Bring one of three optical filters, or none, in front of a camera lens: that is this part's job. The filters are unmounted glass discs, 36 mm across and 2 mm thick. The lens has a 32 mm front opening and its axis lies 39 mm from the part's axis of rotation.

It turns in a round pocket 124 mm across. On one side is a steel wall; on the other, 7 mm from that wall, the flange of a hub on the motor shaft. The hub has a 9.94 mm spigot, 3.5 mm long, a 26 mm flange, and three M3 threads on a 19 mm circle. Screws come from the wall side, with heads 1.65 mm high.

A fixed sensor reads a 6 x 3 mm disc magnet at 51 mm radius, midway between two places, to find home.

Stray reflections spoil the picture. The motor is small, so keep it light. We need 1,500 a year.

Four places at 90° on a 39 mm radius fit a disc 120 mm across, which leaves 2 mm to the pocket. It is 4 mm thick, milled from 6061-T6 with all holes and the rim in one set-up, so every place meets the lens axis. Black anodising keeps reflections down.

Each place is a 34 mm window with a 36.3 mm counterbore 2 mm deep. The filter is bonded on a ledge about 1 mm wide and lies flush, and the window is wider than the lens opening. The fourth place is cut the same, so it can stay open or take another filter.

Thickness follows from the room: 7 mm less 4 mm leaves 3 mm to the wall, and the screw heads use 1.65 mm of that.

The centre bore is 10 mm for the spigot, with three 3.4 mm screw holes. The magnet is bonded in a 6.1 mm hole on the diagonal, where the disc has metal to spare.

CAD program (OpenSCAD, mm):

```openscad
// Filter wheel.
// Four filter seats, one of them left open; a magnet marks its home.

$fn = 192;

FILTER_R = 39;
FILTER = [36, 2];
FILTER_SEAT = 36.3;
FILTER_CLEAR = 34;
WHEEL_D = 120;
WHEEL_T = 4;
HUB_SPIGOT = [10, 3.5];
HUB_BOLT_R = 9.5;
HUB_BOLT_BORE = 3.4;
HOME_AT = [36, -36];
HOME_SEAT = 6.1;

HUB_BOLTS = [for (a = [60, 180, 300]) HUB_BOLT_R * [cos(a), sin(a)]];
FILTER_SEATS = [[0, FILTER_R], [FILTER_R, 0], [0, -FILTER_R], [-FILTER_R, 0]];

eps = 0.01;

module circles(points, d) {
    for (p = points)
        translate(p) circle(d = d);
}

module filter_wheel() {
    difference() {
        linear_extrude(WHEEL_T)
            difference() {
                circle(d = WHEEL_D);
                circle(d = HUB_SPIGOT[0]);
                circles(FILTER_SEATS, FILTER_CLEAR);
                circles(HUB_BOLTS, HUB_BOLT_BORE);
                circles([HOME_AT], HOME_SEAT);
            }
        translate([0, 0, WHEEL_T - FILTER[1]])
            linear_extrude(FILTER[1] + eps)
                circles(FILTER_SEATS, FILTER_SEAT);
    }
}

filter_wheel();
```
